- Passes the push of disc springs to a thrust bearing inside a small rotary valve, and keeps that bearing central.
- Springs: 16 mm outside, 8.2 mm inside. The first touches with its outer edge; 130 N.
- Bearing: the washer that stands still is 12 mm across.
- Housing bore: 16.2 mm. The piece must slide in it as the seal wears.
- Shaft: 6 mm, turning, through the middle.
- Length is scarce: at most 1.2 mm between bearing and springs.
- Shut in; at worst damp with dilute reagent.
- 1,500 a year.

The springs push at 16 mm and the bearing takes the force at 12 mm, so something has to bridge the step. A shallow cup does that and centres the bearing as well.

It is turned from 303. The outside is 16.1 mm, which slides in the bore with 0.05 mm all round. A seat of 12.2 mm, 1 mm deep, holds the bearing's still washer. The 6.6 mm hole leaves 0.3 mm round the shaft, so they don't rub.

The floor is 1 mm thick. The springs' edge overhangs the bearing by 2 mm: 130 N × 2 mm over a 38 mm circumference bends the floor with about 40 MPa, low for this steel. The rim stands forward round the bearing, so it adds nothing to the length.

CAD program (FreeCAD, mm):

```python
"""Spring cup."""

import FreeCAD as App
import Part
from FreeCAD import Vector

MOUTH = 0.2  # chamfer at the outer edges
THRUST_D = 12
CUP_D, CUP_BORE, CUP_FLOOR, CUP_RIM, CUP_LEAD_IN = 16.1, 6.6, 1, 1, 0.3
CUP_SEAT = THRUST_D + 0.2

cup = Part.makeCylinder(CUP_D / 2, CUP_RIM + CUP_FLOOR)
cup = cup.makeChamfer(MOUTH, [e for e in cup.Edges if isinstance(e.Curve, Part.Circle)])

bore = Part.makeCylinder(CUP_BORE / 2, CUP_RIM + CUP_FLOOR + 2, Vector(0, 0, -1))
seat = Part.makeCylinder(CUP_SEAT / 2, CUP_RIM)
lead_in = Part.makeCone(CUP_SEAT / 2 + CUP_LEAD_IN, CUP_SEAT / 2, CUP_LEAD_IN)
cup = cup.cut(bore).cut(seat).cut(lead_in)

result = cup.removeSplitter()
Part.show(result)
```
